A quadcopter's 13.3 kg battery is lowered by hand through the top deck. This part guides its left side and serves the latch beside it.

Datum: the latch's axis on the deck; x outward, y rearward. The pack has an upright groove, floor at x -44, from y 102 to 143. It may arrive 12 mm off. A ledge on the pack reaches x -14, up to y 90. The deck's edge is at x -24. Two M5 frame screws at x 0, y 65 and 115, with 10 mm washers under their heads, pass through your part and must stay tight.

The latch has an 18 mm hub and a quarter-circle lug of 13 radius, under a disc that starts 10.3 up. The lug points outward when shut. It turns half a turn by way of the front and needs a stop at each end. A press-in ball plunger, 6 in diameter and 7 long, faces the hub from behind, 5 up.

Side load is 65 N, outdoors. 100 a year.

Tongue, latch stops and plunger seat all refer to the same two neighbours, so I make them one piece. Printing in PA12 gives that shape without a mould at 100 a year, and nylon slides well on the pack.

The tongue enters the groove with 0.5 play. Its lower 22 mm are straight and locate the pack. The upper 22 slope back by 14, which catches a pack arriving 12 off. It is hollow, with walls of about 4.

The flange is 24 wide and 6 thick and passes the pack's ledge with 2 mm to spare. Its screw holes are 8.2, for metal sleeves as high as the flange: the frame screws then clamp on metal, and creeping nylon cannot loosen them. Their washers overlap the holes by 0.9 all round and keep the flange down; the bare heads, at 8.5, would not.

Behind the latch stands a block 9.8 high, just under the disc. Its two faces slope at 45 degrees and meet the lug's sides half a turn apart. A 5.9 bore through it holds the plunger by a press fit.

The part in CadQuery (millimetres):

```python
"""Battery guide left. The origin is on the top deck, over the middle of the side beam, where the latch turns."""

import cadquery as cq

BEAM_X = 160
BEAM_SCREWS_Y = (-115, -65, 65, 115)
GROOVE_X = 116
GROOVE_FRONT = 102
GROOVE_REAR = 143
LEDGE_T = 10
GUIDE_T = 6
GUIDE_H = 44
GUIDE_RAMP = 22
GUIDE_LEAD = 14
GUIDE_PLAY = 0.5
GUIDE_SLEEVE_D = 8
LATCH_R = 24
LATCH_HUB_R = 9
DETENT_D = 6
DETENT_Y = 9.5
DETENT_Z = 5


def slab(xs, ys, zs):
    """A box between two values on each axis."""
    return cq.Workplane("XY", origin=(xs[0], ys[0], zs[0])).box(
        xs[1] - xs[0], ys[1] - ys[0], zs[1] - zs[0], centered=False
    )


def ramp(xs, ys, z, top_xs, top_ys):
    """A guide's lead-in: from one rectangle at z to another, GUIDE_RAMP higher."""
    return (
        cq.Workplane("XY", origin=(0, 0, z))
        .moveTo(sum(xs) / 2, sum(ys) / 2)
        .rect(xs[1] - xs[0], ys[1] - ys[0])
        .workplane(offset=GUIDE_RAMP)
        .moveTo(sum(top_xs) / 2, sum(top_ys) / 2)
        .rect(top_xs[1] - top_xs[0], top_ys[1] - top_ys[0])
        .loft(ruled=True)
    )


tip = GROOVE_X + GUIDE_PLAY - BEAM_X
front = GROOVE_FRONT + GUIDE_PLAY
rear = GROOVE_REAR - GUIDE_PLAY
knee = GUIDE_H - GUIDE_RAMP

guide = (
    slab((tip, -9), (front, rear), (0, knee))
    .union(ramp((tip, -9), (front, rear), knee, (tip + GUIDE_LEAD, -9), (front + GUIDE_LEAD, rear - GUIDE_LEAD)))
    .cut(slab((tip + 4, -13), (front + 4, rear - 4), (0, knee - 2)))
    .cut(
        ramp(
            (tip + 4, -13),
            (front + 4, rear - 4),
            knee - 4,
            (tip + GUIDE_LEAD + 2, -13),
            (front + GUIDE_LEAD + 2, rear - GUIDE_LEAD - 2),
        )
    )
)

guide = guide.union(slab((-12, 12), (LATCH_R - 6, rear), (0, GUIDE_T)).edges("|Z").fillet(4))

# its slanted faces are the latch's stops
stops = (
    cq.Workplane("XY")
    .polyline([(0, 0), (12, 12), (12, LATCH_R), (-12, LATCH_R), (-12, 12)])
    .close()
    .extrude(LEDGE_T - 0.2)
)
guide = guide.union(stops).cut(cq.Workplane("XY").circle(LATCH_HUB_R + 0.5).extrude(LEDGE_T))

# seat of the plunger's collar
guide = guide.cut(slab((-DETENT_D / 2 - 0.5, DETENT_D / 2 + 0.5), (0, DETENT_Y + 1), (0, LEDGE_T)))

# the plunger is pressed in, and the latch's hub stands before it
guide = guide.cut(
    cq.Workplane("XZ", origin=(0, 0, DETENT_Z)).circle((DETENT_D - 0.1) / 2).extrude(-LATCH_R)
)
guide = guide.cut(
    slab((-DETENT_D / 2, DETENT_D / 2), (LATCH_R, LATCH_R + 4), (DETENT_Z - DETENT_D / 2, LEDGE_T))
)

# metal sleeves carry the frame screws' load past the plastic
guide = guide.cut(
    cq.Workplane("XY")
    .pushPoints([(0, y) for y in BEAM_SCREWS_Y[2:]])
    .circle((GUIDE_SLEEVE_D + 0.2) / 2)
    .extrude(GUIDE_T)
)

result = guide
```
